- Carries current between two lugs through the middle of a moulded rubber cone, and takes the force that clamps them.
- Datum: front contact face, distances rearward on the axis.
- Front face bears directly on a tinned copper lug; rear face, at 200.5 mm, on another.
- An M16 stud runs through with play; the pipe is slid over it blind, from the front.
- On the stud sits a coupling nut 24 mm across flats (27.7 mm over corners). It lies anywhere between 17 and 67 mm.
- Rubber is moulded round the pipe from 1.3 mm back. The cone is 39.9 mm across at its tip and widens rearwards.
- Over the last 21.5 mm a conductive rubber hub with a 34 mm bore is stretched onto it.
- 630 A, 33 kA for 1 s, 17 kN compression.
- 10,000 a year.

Current and clamping force share this piece, so it is half-hard copper, turned from hollow bar with both ends faced square, then tinned.

At 34.925 mm across it leaves 2.5 mm of rubber at the cone's tip and stretches the hub by 0.9 mm. A 1 mm chamfer at the rear leads it into the hub.

The front is bored to 29.5 mm for 68 mm, which clears the nut's corners by 0.9 mm and its rearmost position by 1 mm. That leaves a rim of 254 mm², the narrowest section: 630/254 = 2.5 A/mm², and 17,200/254 = 68 MPa.

Behind the cup the bore is only 17.5 mm, which keeps 717 mm² of copper and gives the stud 0.75 mm of play all round. A 6 mm funnel between the two bores guides the stud's end in, since the fitter cannot see it.

The model, in OpenSCAD:

```openscad
// Connecting pipe.

$fn = 96;

CONE_L = 103.7;
CONTACT_PROUD = 1.3;
SHOULDER_X = 99;
LUG_WALL = 3.5;
PALM_T = 2 * LUG_WALL;
PIPE_D = 34.925;
CUP_D = 29.5;
RIM_EDGE = 0.1;
EDGE = 0.3;
// the cup clears the coupling nut and guides the stud in
PIPE_BORE_D = 17.5;
CUP_DEPTH = 68;
FUNNEL_L = 6;
PIPE_LEAD_IN = 1;
PALM_X = PALM_T / 2;
TIP_X = SHOULDER_X + CONE_L;
PIPE_L = TIP_X + CONTACT_PROUD - PALM_X;

// The pipe's cup from its mouth to the end of its funnel, measured from the rim.
function cup_corners() =
    let (cup = CUP_D / 2)
    [
        [cup + RIM_EDGE, 0],
        [cup, -RIM_EDGE],
        [cup, -CUP_DEPTH],
        [PIPE_BORE_D / 2, -CUP_DEPTH - FUNNEL_L]
    ];

module pipe() {
    r = PIPE_D / 2;
    bore = PIPE_BORE_D / 2;
    rotate_extrude()
        polygon(concat(cup_corners(), [
            [bore, EDGE - PIPE_L],
            [bore + EDGE, -PIPE_L],
            [r - PIPE_LEAD_IN, -PIPE_L],
            [r, PIPE_LEAD_IN - PIPE_L],
            [r, -RIM_EDGE],
            [r - RIM_EDGE, 0]
        ]));
}

pipe();
```
